Please draw the coloured cover for the left flank of a pool robot, 60,000 a year. It closes an opening some 270 mm long that faces 45° up and out, and it follows the shell's curved skin, supplied as a surface. Origin: the shell's forward screw seat; x runs aft, y up the face, z outward. The opening's back wall is upright but for a lean of 1° into the robot as it rises, and its floor is level but for a fall of 0.5° toward the outside; they meet at y -2, z -29, in a corner of 14 mm radius. The second seat is at x 74. Both take 3.5 mm screws, driven from inside the shell. Two black scoops show through the cover in three-sided windows. Their corners are at (-99, 0), (-27, 25), (-23.5, -30) and (160, -3), (96, 31.5), (106, -26.5); the bowed edges come with the scoops. Their tabs end at z 1 and take 2.9 mm screws at (-17, -2) and (94, 0). A foam float behind the cover, centred on x 37, rises to z 13.8 and must be held down. Sun and pool water; no screw may show.

Colour that lasts in the sun calls for ASA, coloured through and moulded in a finely textured cavity. The bosses' walls, up to 2.4 mm at the root, are thicker than the face they stand on, and a polished face would show the sink marks over them. A texture hides only faint ones, so a groove 0.7 mm deep must still be added in the face's inner side, round the foot of each boss. The tool opens square to the face, so the bosses draw straight.

The wall is 2.2 mm. The face lies 0.7 mm below the shell's skin with a 0.25 mm gap round the edge: a small mismatch then looks like a deliberate step. Two shallow flutes, 1.3 mm deep, run along the face, and the wall swells inward behind them to keep its thickness.

Everything fastens from behind. Two 7.2 mm bosses reach down to the shell's seats, and two of 6.2 mm meet the scoops' tabs. The screws sit near the middle, so small pads under the edge seat the long ends on the opening.

Two ribs, 1.2 mm thick, end at z 12.8 and press the float by up to 1 mm. The windows narrow slightly outward, and the scoops go in from behind, as their tabs reach under the edge. The lower edge is cut to a flat land for the gate.

The part in build123d (millimetres):

```python
"""Left panel. The axes run as in the brief, but the origin is the robot's: the forward screw seat lies at (-33, -22, 162)."""

import functools
import math
from build123d import *

WING = [(-143.5, 105.5, 72), (-136.5, 114.5, 88), (-122, 127.5, 102), (-95, 144, 115), (-50, 158.5, 128), (10, 162, 137), (70, 154, 133),
        (105, 139, 123), (125, 124, 110), (137, 111, 94), (143, 104, 74)]
WING_BASE, WING_CREST_Y, WING_FLANK, WING_N = 68, 97.5, 22, (1.5, 2.4)  # the outer side's fullness at the crest and at the foot
BAY_Y, BAY_Z, BAY_R = 111, 77, 14  # back wall, floor and corner of the bay that a panel closes
PANEL_TILT, PANEL_SUNK, PANEL_T, PANEL_GAP, PANEL_LAND = 45, 0.7, 2.2, 0.25, 59
PANEL_BOSSES, PANEL_SEAT, PANEL_PADS = [(-33, -22), (41, -22)], 162, (-120, -80, 85, 120)
FLUTES, FLUTE_DEEP, FLUTE_R = [((-42, 2), (56, 5)), ((-40, -22), (61, -14))], 1.3, 17  # two shallow flutes along a panel, from end to end
FLOAT_RIBS = (-12, 20)
FLOAT_RIB_Z = 174.8
SCOOP_EDGE = {-1: [(-132, -22), (-98, -6.5), (-60, 3), (-57.3, -24), (-56.5, -52), (-97, -40)],
              1: [(127, -25), (97, -4), (63, 9.5), (69, -20), (73, -48.5), (102, -39.5)]}  # corners, and the middles of the arcs between them
SCOOP_R = 6.5
SCOOP_SCREW = {-1: (-50, -24), 1: (61, -22)}
SCOOP_SEAT = 163
PILOT_S = 2.3
PILOT_M = 2.8
BOSS_S = 6.2
BOSS_M = 7.2
LEAD_IN = 0.4
ENDS = SIDES = (-1, 1)  # nose and tail, left and right


def post(d, z0, z1, draft=0.7):
    """A round boss or core pin: d across at z1, growing toward its root at z0."""
    root = d / 2 + abs(z1 - z0) * math.tan(math.radians(draft))
    return Solid.make_cone(root, d / 2, abs(z1 - z0), Plane((0, 0, z0), x_dir=(1, 0, 0), z_dir=(0, 0, z1 - z0)))


def pilot(d, z0, z1):
    """A cored hole from its mouth at z0 to z1, d across at half its depth, with a lead-in."""
    lean, inward = abs(z1 - z0) / 2 * math.tan(math.radians(0.55)), math.copysign(LEAD_IN, z1 - z0)
    return turned([(0, z0), (d / 2 + lean + LEAD_IN, z0), (d / 2 + lean, z0 + inward), (d / 2 - lean, z1), (0, z1)])


def slab(length, width, z0, z1, r=0.0, draft=0.8):
    """A rib, pad or pocket: length x width at z1, growing toward its root at z0."""
    with BuildPart() as body:
        with BuildSketch(Plane.XY.offset(z1)):
            RectangleRounded(length, width, r) if r else Rectangle(length, width)
        extrude(amount=z0 - z1, taper=-draft)
    return body.part


def turned(points):
    """A solid of revolution about z through (radius, z) points; a third number rounds that corner."""
    with BuildPart() as body:
        with BuildSketch(Plane.XZ) as section:
            Polygon(*[p[:2] for p in points], align=None)
            for r, z, radius in [p for p in points if len(p) == 3]:
                fillet(section.vertices().sort_by_distance((r, z, 0))[0], radius)
        revolve(axis=Axis.Z)
    return body.part


def panel_place(side):
    """Where a panel's own frame lies: side -1 is the left, 1 the right."""
    return Rot(-side * PANEL_TILT, 0, 0)


def evenly(rows, count):
    """Rows at even steps, on curves that pass through the given ones and don't overshoot."""
    steps = [math.hypot(b[0] - a[0], max(abs(v - u) for u, v in zip(a[1:], b[1:]))) for a, b in zip(rows, rows[1:])]
    rates = [[(v - u) / h for u, v in zip(a, b)] for a, b, h in zip(rows, rows[1:], steps)]
    slopes = [rates[0], *([2 * p * q / (p + q) if p * q > 0 else 0 for p, q in zip(a, b)] for a, b in zip(rates, rates[1:])), rates[-1]]
    out = []
    for i in range(count):
        s, k = i * sum(steps) / (count - 1), 0
        while k < len(steps) - 1 and s > steps[k]:
            s, k = s - steps[k], k + 1
        t, h = s / steps[k], steps[k]
        out.append([(1 + 2 * t) * (1 - t) ** 2 * a + t * (1 - t) ** 2 * h * p + t * t * (3 - 2 * t) * b + t * t * (t - 1) * h * q
                    for a, b, p, q in zip(rows[k], rows[k + 1], slopes[k], slopes[k + 1])])
    return out


def sunk(grid, depth, round_about=True):
    """A net of points, moved in along its normals."""
    out, m = [], len(grid[0])
    for i, row in enumerate(grid):
        low, high = grid[max(i - 1, 0)], grid[min(i + 1, len(grid) - 1)]
        along = [row[(j + 1) % m] - row[j - 1] if round_about else row[min(j + 1, m - 1)] - row[max(j - 1, 0)] for j in range(m)]
        out.append([p - t.cross(b - a).normalized() * depth for p, t, a, b in zip(row, along, low, high)])
    return out


@functools.cache
def wing(depth):
    """The wing on the -y side."""
    flank = [(WING_FLANK * math.cos(a), math.sin(a)) for a in map(math.radians, (0, 18, 36, 55, 73))]
    face = [(q, (1 - q ** WING_N[0]) ** (1 / WING_N[1])) for q in (0, 0.13, 0.3, 0.48, 0.66, 0.81, 0.92, 0.98, 1)]
    grid = [[Vector(x, -WING_CREST_Y + y, WING_BASE + (crest - WING_BASE) * rise) for y, rise in flank + [(-q * (outer - WING_CREST_Y), s) for q, s in face]]
            for x, outer, crest in evenly(WING, 22)]
    pace = [0]
    for a, b in zip(grid[5], grid[5][1:]):
        pace.append(pace[-1] + (b - a).length)
    grid, wires = sunk(grid, depth, round_about=False)[bool(depth > 1.2):22 - bool(depth > 1.2)], []
    for i, row in enumerate(grid):
        if i in (0, len(grid) - 1):
            row = [Vector(row[5].X, p.Y, p.Z) for p in row]
        row[0], row[-1] = (Vector(p.X, p.Y, WING_BASE - depth) for p in (row[0], row[-1]))
        wires.append(Wire([Edge.make_spline(row, parameters=pace), Edge.make_line(row[-1], row[0])]))
    return Solid.make_loft(wires)


@functools.cache
def bay(grow):
    """The bay behind the -y side panel; its wall has draft and its floor drains."""
    y, z = -BAY_Y + grow, BAY_Z - grow
    with BuildPart() as body:
        with BuildSketch(Plane.YZ) as section:
            Polygon((y, z), (y + 2, z + 120), (y - 120, z + 120), (y - 120, z - 1), align=None)
            fillet(section.vertices().sort_by_distance((y, z, 0))[0], BAY_R + grow)
        extrude(amount=200, both=True)
    return body.part


def panel_layer(depth):
    """What lies under the left panel's face, in the panel's own frame."""
    return panel_place(-1).inverse() * wing(PANEL_SUNK + depth)


def panel_bay():
    return panel_place(-1).inverse() * bay(-PANEL_GAP)


def scoop_window(end, inset):
    a, ab, b, bc, c, ca = SCOOP_EDGE[end]
    with BuildSketch() as outline:
        with BuildLine():
            ThreePointArc(a, ab, b)
            ThreePointArc(b, bc, c)
            ThreePointArc(c, ca, a)
        make_face()
        fillet(outline.vertices(), SCOOP_R)
    edge = outline.face().outer_wire()
    return Solid.make_loft([Pos(0, 0, z) * edge.offset_2d(grow - inset) for z, grow in ((135, 0.5), (185, -0.4))], ruled=True)


def flutes(grow):
    """Two round troughs that follow the panel's face and run out at both ends; grown by the wall, they are its swellings inside."""
    skin, troughs = panel_layer(0).faces().sort_by(SortBy.AREA)[-1], []
    for start, end in FLUTES:
        circles = []
        for s in (k / 4 for k in range(-5, 6)):
            at = (Vector(start) + Vector(end)) / 2 + (Vector(end) - Vector(start)) * s / 2
            point = max((p for p, _ in skin.find_intersection_points(Axis(at, (0, 0, 1)))), key=lambda p: p.Z)
            normal = skin.normal_at(point)
            centre = point + Vector(0, normal.Y, normal.Z).normalized() * (FLUTE_R - FLUTE_DEEP * (1 - s * s))
            circles.append(Wire.make_circle(FLUTE_R + grow, Plane(centre, x_dir=(0, 0, 1), z_dir=(1, 0, 0))))
        troughs.append(Solid.make_loft(circles))
    return troughs


def make_side_panel():
    with BuildPart() as panel:
        add(panel_layer(0))
        add(panel_bay(), mode=Mode.INTERSECT)
        pads = [Pos(x, 0) * slab(3, 160, 190, 130, draft=0.6) for x in PANEL_PADS]  # under its edge, they seat its long ends on the bay
        add([panel_layer(0.8) & (panel_place(-1).inverse() * bay(0)) & pad for pad in pads])
        room = panel_layer(PANEL_T) - flutes(PANEL_T)
        for places, seat, boss, hole in ((PANEL_BOSSES, PANEL_SEAT, BOSS_M, PILOT_M), (SCOOP_SCREW.values(), SCOOP_SEAT, BOSS_S, PILOT_S)):
            room -= [Pos(p) * (post(boss, seat + 18, seat) - pilot(hole, seat, seat + 19)) for p in places]
        room -= [Pos(x, -24) * slab(1.2, 16, FLOAT_RIB_Z + 10, FLOAT_RIB_Z) for x in FLOAT_RIBS]  # they press on the float
        add(room, mode=Mode.SUBTRACT)
        add([scoop_window(end, 0) for end in ENDS], mode=Mode.SUBTRACT)
        add(flutes(0), mode=Mode.SUBTRACT)
        split(bisect_by=Plane.XZ.offset(PANEL_LAND), keep=Keep.BOTTOM)  # a land for the gate on the lower edge
    return panel.part


@functools.cache
def make_left_panel():
    return make_side_panel()


result = make_left_panel()
```
